- Shows a servo motor's type and electrical ratings for as long as the motor lives.
- Sits on the motor's painted steel body: a smooth cylinder, 174 diameter, with 136 of clear length.
- That cylinder carries magnetic flux and has magnets glued inside its 7 mm wall, so it may not be drilled.
- The text needs a field of at least 60 along the shaft by 100 around it, readable from one side.
- Oil, coolant and wiping with rags; the skin gets warm, up to about 85 °C.
- 2,000 a year.

With drilling ruled out, the plate is bonded, and the main risk is an edge that springs up and peels. So it is thin aluminium, 0.5 mm of 1050-H14, rolled to the body's curve before it goes on. Its inside radius is 87.05 mm: the cylinder's 87 mm plus 0.05 mm of adhesive. It then lies at rest, and the glue holds no bending load.

The blank is 70 x 115 mm, which leaves a margin round the text field. Wrapped, it covers about 75° of the body, so all of it can be read from one side. It is laser-cut and engraved while flat and then rolled, with no holes and no other forming. It is left unpainted.

A blank plate would miss the first need: it would show neither type nor ratings. So the text is engraved 0.1 mm deep in the flat blank before rolling, where oil, coolant and rags can't wipe it off, and 0.4 mm of metal is left under it. Its six lines give the type, 12 N m at 1500 rpm, the limits of 165 V DC and 14.5 A, the brake's 24 V DC and the insulation class. They run along the shaft, so they read level when the shaft lies level. At 16 mm apart they take about 50 x 85 mm, inside the 60 x 100 mm field.

The model, in build123d:

```python
"""Rating plate."""

import math
from build123d import *

GLUE_LINE = 0.05
BODY_D = 174
PLATE_W = 70
PLATE_L = 115
PLATE_T = 0.5
TEXT = ["PM DC servo motor", "12 N m, 1500 rpm", "Max. 165 V DC", "14.5 A", "Brake 24 V DC", "Insulation class F"]
TEXT_SIZE = 5
LINE_PITCH = 16  # around the body
ENGRAVED = 0.1  # depth of the text, cut in the flat blank


def polar(radius, angle):
    return radius * math.cos(math.radians(angle)), radius * math.sin(math.radians(angle))


inside = BODY_D / 2 + GLUE_LINE
half = math.degrees(PLATE_L / 2 / (inside + PLATE_T / 2))
with BuildPart() as letters:
    for k, line in enumerate(TEXT):  # each line runs along the shaft, at its own angle
        angle = half * (2 * k + 1 - len(TEXT)) * LINE_PITCH / PLATE_L
        with BuildSketch(Plane(origin=(*polar(inside, angle), 0), x_dir=(0, 0, 1), z_dir=(*polar(1, angle), 0))):
            Text(line, TEXT_SIZE)
        extrude(amount=2 * PLATE_T)
    Cylinder(inside + PLATE_T - ENGRAVED, PLATE_W, mode=Mode.SUBTRACT)  # the same depth all over
with BuildPart() as plate:
    with BuildSketch():
        Circle(inside + PLATE_T)
        Circle(inside, mode=Mode.SUBTRACT)
        Polygon((0, 0), polar(BODY_D, -half), polar(BODY_D, half), align=None, mode=Mode.INTERSECT)
    extrude(amount=PLATE_W / 2, both=True)
    add(letters.solids(), mode=Mode.SUBTRACT)

result = plate.part
```
